This insulation goes over the mains winding of a medical transformer coil, before an earthed foil screen is wound on.

- The winding is 9.5 thick and 160 long, centred between flanges 173 apart. It sits on a tube 66.5 wide and 87 high.
- Solid insulation must cover the whole winding and withstand 3.75 kV by itself.
- Along the surface, the winding's edge needs at least 6 mm to the flange at both ends.
- Two leads, up to 5 across, leave at the front end, 33 to each side of the coil's axis and 47.8 above it.
- The outside must be even enough for foil.
- It runs hot, to 120 °C, and is later soaked in varnish and baked.
- 3,000 a year are needed.

Paper wound in place follows the coil's rounded, slightly arched shape, which a moulded shell could not do over a winding that varies. Aramid paper stands 120 °C and the varnish bake.

The cover is 1 mm thick. The test puts 3.75 kV across it, well below the 10 kV/mm and more that such paper holds.

At each end a margin of aramid tape fills the 6.5 mm between winding and flange to the winding's full 9.5 mm height. It keeps the turns from creeping outward, gives the surface distance asked for, and carries the paper level across the whole 173 mm, so the foil has no step to bridge. The front margin is taped round the two leads, which leaves a 6 mm way for each.

CAD program (FreeCAD, mm):

```python
"""Inner barrier."""

import math

import FreeCAD as App
import Part
from FreeCAD import Vector

LEG = 60
PACKET, PACKETS = 5, 16
STACK = PACKET * PACKETS
WEDGE_GAP = 0.5
BORE_W = LEG + 0.5
BORE_H = STACK + 2 * WEDGE_GAP
BOBBIN_L, WALL = 179, 3
TUBE_R, TUBE_CROWN = 3, 0.5
SLOT_PITCH = 16.5
TRAVERSE = BOBBIN_L - 2 * WALL
WINDING_T, BARRIER_T, MARGIN = 9.5, 1, 6.5
SCREEN_T = 0.3
BULGE, SAG = 0.1, 0.3  # each mm of build lifts and arches the short sides by so much
WINDING_L = TRAVERSE - 2 * MARGIN
SCREEN_AT = WINDING_T + BARRIER_T
SECONDARY_AT = SCREEN_AT + SCREEN_T + BARRIER_T
LEAD_HOLE = 6


def crest(build):
    """Height of a coil's top over its axis, at that build over the bobbin's tube."""
    return BORE_H / 2 + WALL + build * (1 + BULGE)


PRIMARY_LEADS = [(side * 2 * SLOT_PITCH, crest(0) + 4.25) for side in (-1, 1)]
SECONDARY_LEADS = [(slot * SLOT_PITCH, side * (crest(SECONDARY_AT) + WINDING_T / 2)) for slot, side in ((1, 1), (-1, -1), (0, -1), (-1, 1))]


def former(build):
    """A coil's outline at that build over the bobbin's tube."""
    w, sag = BORE_W / 2 + WALL + build, TUBE_CROWN + SAG * build
    top = crest(build)
    r = TUBE_R + build

    # the corner arcs touch the upright sides and the arched short sides
    arch_r = (w**2 + sag**2) / (2 * sag)
    arch_z = top - arch_r
    corner_y = w - r
    corner_z = arch_z + math.sqrt((arch_r - r)**2 - corner_y**2)
    angle = math.atan2(corner_z - arch_z, corner_y)

    def corner(side, a):
        return Vector(0, side * (corner_y + r * math.cos(a)), corner_z + r * math.sin(a))

    upper = [
        Part.Arc(corner(1, 0), corner(1, angle / 2), corner(1, angle)).toShape(),
        Part.Arc(corner(1, angle), Vector(0, 0, top), corner(-1, angle)).toShape(),
        Part.Arc(corner(-1, angle), corner(-1, angle / 2), corner(-1, 0)).toShape(),
    ]
    lower = [e.rotated(Vector(0, 0, 0), Vector(1, 0, 0), 180) for e in upper]
    right = Part.LineSegment(Vector(0, w, -corner_z), Vector(0, w, corner_z)).toShape()
    left = Part.LineSegment(Vector(0, -w, corner_z), Vector(0, -w, -corner_z)).toShape()
    return Part.Wire([right] + upper + [left] + lower)


def block(build, length):
    """A solid bar with the coil's outline, centred along X."""
    face = Part.Face(former(build))
    face.translate(Vector(-length / 2, 0, 0))
    return face.extrude(Vector(length, 0, 0))


barrier = block(SCREEN_AT, TRAVERSE).cut(block(0, TRAVERSE))
barrier = barrier.cut(block(WINDING_T, WINDING_L))
for y, z in PRIMARY_LEADS + SECONDARY_LEADS:
    barrier = barrier.cut(Part.makeCylinder(LEAD_HOLE / 2, MARGIN, Vector(WINDING_L / 2, y, z), Vector(1, 0, 0)))

result = barrier
Part.show(result)
```
